- One of three pins under the removable front of an ion source. They guide the front into the body by hand, and are its feet on the bench.
- Datum: the underside of the front plate. The plate is 6 mm thick, with an M4 thread right through it on the pin's axis. Nothing may stand above its top.
- With the front closed, a 10 mm thick seat ring lies against the datum, with a plain 6.5 mm hole for the pin.
- The grids and their screws hang 34 mm below the datum. They must enter the ring after the pin, and never touch the bench.
- A fixed steel ring lies 48 mm below the datum.
- On the bench the pin carries 20 N, and 6 N sideways at its tip if the front is dragged.
- High vacuum, 150 °C bake, about 220 °C in service (estimate).
- 120 a year.

At 40 mm long, the pin enters the seat ring 6 mm before the grid stack does, and holds the stack 6 mm off the bench. It still ends 8 mm above the fixed ring.

The 6 mm shank has 0.25 mm of play a side in its hole. Its lower half tapers to 3.5 mm, so the tip still goes in with the front 1.5 mm out of place.

It is turned from 304L bar, which needs no tooling and suits vacuum and the heat. The M4 stud is 5.5 mm long and ends 0.5 mm below the plate's top. A neck of 3.1 mm under the thread gives the tool its run-out, so the shoulder seats flat. That neck is the weakest section: dragging the front puts 6 N × 41 mm / 2.9 mm³ ≈ 85 MPa on it, half the steel's yield.

A 2 mm cross hole, 16 mm below the shoulder, takes a bar for tightening.

The model, in CadQuery:

```python
"""Locating pin."""

import cadquery as cq

PITCH = {2.5: 0.45, 3: 0.5, 4: 0.7, 5: 0.8, 6: 1}
CORE = {2.5: 2.05, 3: 2.5, 4: 3.3, 5: 4.2, 6: 5}
TOMMY_D = 2
PIN_SCREW = 4
PIN_D = 6
PIN_L = 40
PIN_TIP = 3.5
PIN_TAPER = 20
PIN_NECK = 1.3
PIN_TOMMY = 16
LOCATING_STUD = 5.5

PIN_NOSE = [(PIN_TIP / 2 - 0.5, -PIN_L), (PIN_TIP / 2, 0.5 - PIN_L), (PIN_D / 2, PIN_TAPER - PIN_L)]


def pin_stud(size, length):
    return [(PIN_D / 2, 0), (size / 2, 0), (size / 2, length - PITCH[size]), (size / 2 - PITCH[size], length)]


size = PIN_SCREW
stud = LOCATING_STUD

pin = (
    cq.Workplane("XZ")
    .polyline([(0, -PIN_L), *PIN_NOSE, *pin_stud(size, stud), (0, stud)])
    .close()
    .revolve(360, (0, 0), (0, 1))
)
neck = cq.Workplane("XY").circle(PIN_D / 2).circle((CORE[size] - 0.2) / 2).extrude(PIN_NECK)
tommy = cq.Workplane("YZ", origin=(0, 0, -PIN_TOMMY)).circle(TOMMY_D / 2).extrude(PIN_D, both=True)

result = pin.cut(neck).cut(tommy)
```
